A small coupling sits on top of a pipette's metering piston. The return spring lifts the piston through it, and the spindle pushes it down. z = 0 is the spindle's lower end face; mm.

- Spindle: brass, 6 mm hexagon, with a hole 3 across and 4 deep in its end. It turns when the volume is set; the piston need not turn with it.
- Return spring: 7 outside, 0.6 wire, 4 to 8 N, pushing up from below. It must stay centred.
- Piston: 4 mm stainless rod with a knurled shank, 3 across and 5 long. The shank's shoulder lies at z = -6.
- The whole moves inside a tube of 7.5 bore.
- Humid laboratory air and ethanol; the joint to the piston must not loosen. Made 50,000 times a year.

The spindle turns on this part while the spring presses the two together, so I want a plastic that slides on brass. PVDF does. It also takes up almost no water, so the press fit on the piston keeps its size in humid air.

A flange 7 mm across and 2 mm thick takes the spring below and the spindle above, with 0.25 mm a side in the tube. Under it a plug, 5.6 mm tapering to 5.4 mm over 4 mm, centres the spring, whose inside is 5.8 mm.

A 2.9 mm blind hole, 5.1 mm deep, is pressed onto the 3 mm knurl, and the piston's shoulder seats at the lower end. On top a 2.8 mm nose with a tapered end finds the hole in the spindle and keeps the piston on the axis. The nose is 2.5 mm long and never touches the bottom of the hole, so the moulding gate can sit on its end.

CAD program (OpenSCAD, mm):

```openscad
// Piston head. Here z = 0 is its lower end, on the piston's shoulder; the spindle's end face lies at z = 6.

$fn = 96;

GRIP = 0.1;  // on the diameter, in the knurled press fits
FOOT_D = 3;
HEAD_D = 7;
HEAD_T = 2;
HEAD_L = 4;
SHANK_D = 3;
SHANK_L = 5;
RETURN_SPRING = [0.6, 7];  // wire and outer diameter

r = RETURN_SPRING[1] / 2 - RETURN_SPRING[0] - 0.1;
hole = (SHANK_D - GRIP) / 2;
top = HEAD_L + HEAD_T;

rotate_extrude()
    polygon([
        [hole, 0],
        [r - 0.1, 0],
        [r, HEAD_L],
        [HEAD_D / 2, HEAD_L],
        [HEAD_D / 2, top],
        [FOOT_D / 2 - 0.1, top],
        [FOOT_D / 2 - 0.1, top + 1.5],
        [FOOT_D / 2 - 0.6, top + 2.5],
        [0, top + 2.5],
        [0, SHANK_L + 0.1],
        [hole, SHANK_L + 0.1]
    ]);
```
